Under each sliding jaw of a gripper, a slot stays open at the body's side, and chips get in. This part closes it and travels with the jaw. Datum: the inner corner where the jaw's flat underside meets its downward step; y outward, z up.
- The jaw's underside has an M3 thread, 5 mm deep, 4.5 mm outward from the step.
- The slot in the anodised aluminium body is 12.8 mm wide, and its floor lies 16.5 mm below the jaw's underside.
- With the jaw closed, the part mustn't stand out of the round body, whose wall is 11.5 mm from the step at the centre line.
- It moves 4 mm in and out with the jaw and carries no gripping force.
- At one of the two jaws, an inductive switch looks into the slot from the side, 9 mm below the jaw's underside and, with the jaw closed, 2 mm outward from the step. It must see the steel step only when the jaw is open, so this part mustn't be metal.
- Coolant, oil and chips; the slot mustn't be scratched.
- 800 a year.

With no load to carry, the block can be acetal: it stands coolant, doesn't scratch the anodised slot if it touches, isn't seen by the inductive switch, and weighs about 3 g where steel would weigh about 15 g. At 800 a year it is milled from bar in two set-ups, without a mould.

It is 12.4 mm wide, 0.2 mm clear on each side, and 16.2 mm high, 0.3 mm above the floor. That shuts out most chips without dragging. From the step it reaches 10.5 mm outward, so its corners also stay inside the round body.

A single M3 x 16 screw holds it, and the step keeps it from turning. The counterbore is 4.2 mm deep: it hides the head and leaves 12 mm of plastic, so 4 mm of screw reaches the jaw's thread. The screw goes in with threadlocker and only 0.15 N m, since acetal creeps, and the usual torque of an M3 would crush it under the head. The 3.4 mm hole lets the block shift 0.2 mm, which is the whole side gap, so the block is held flush with the sides of the step, which is just as wide, while the screw is tightened. A 0.5 mm chamfer on the upper inner edge clears the corner of the step.

CAD program (build123d, mm):

```python
"""Filler block. Closes the lower slot against dirt and rides with the jaw. Origin: its screw's axis, on the face that lies on the jaw."""

from build123d import *

HOOK_W = 12.4
HOOK_BACK = 28.5
BLOCK_W, BLOCK_H, BLOCK_FACE = HOOK_W, 16.2, 39
BLOCK_SCREW_D = 3
BLOCK_SCREW_Y = 33
BLOCK_HEAD_D = 6
BLOCK_HEAD_DEPTH = 4.2
CLEAR = {3: 3.4, 4: 4.5, 6: 6.4}  # clearance holes to ISO 273, by thread size; this part uses M3
EDGE = 0.5


def underside(x=0, y=0, z=0):
    return Plane((x, y, z), x_dir=(1, 0, 0), z_dir=(0, 0, -1))


with BuildPart() as block:
    with Locations((0, HOOK_BACK - BLOCK_SCREW_Y)):
        Box(BLOCK_W, BLOCK_FACE - HOOK_BACK, BLOCK_H, align=(Align.CENTER, Align.MIN, Align.MAX))
    chamfer(block.edges().filter_by(Axis.X).group_by(Axis.Z)[-1].sort_by(Axis.Y)[0], EDGE)
    with Locations(underside(z=-BLOCK_H)):
        CounterBoreHole(CLEAR[BLOCK_SCREW_D] / 2, BLOCK_HEAD_D / 2, BLOCK_HEAD_DEPTH)

result = block.part
```
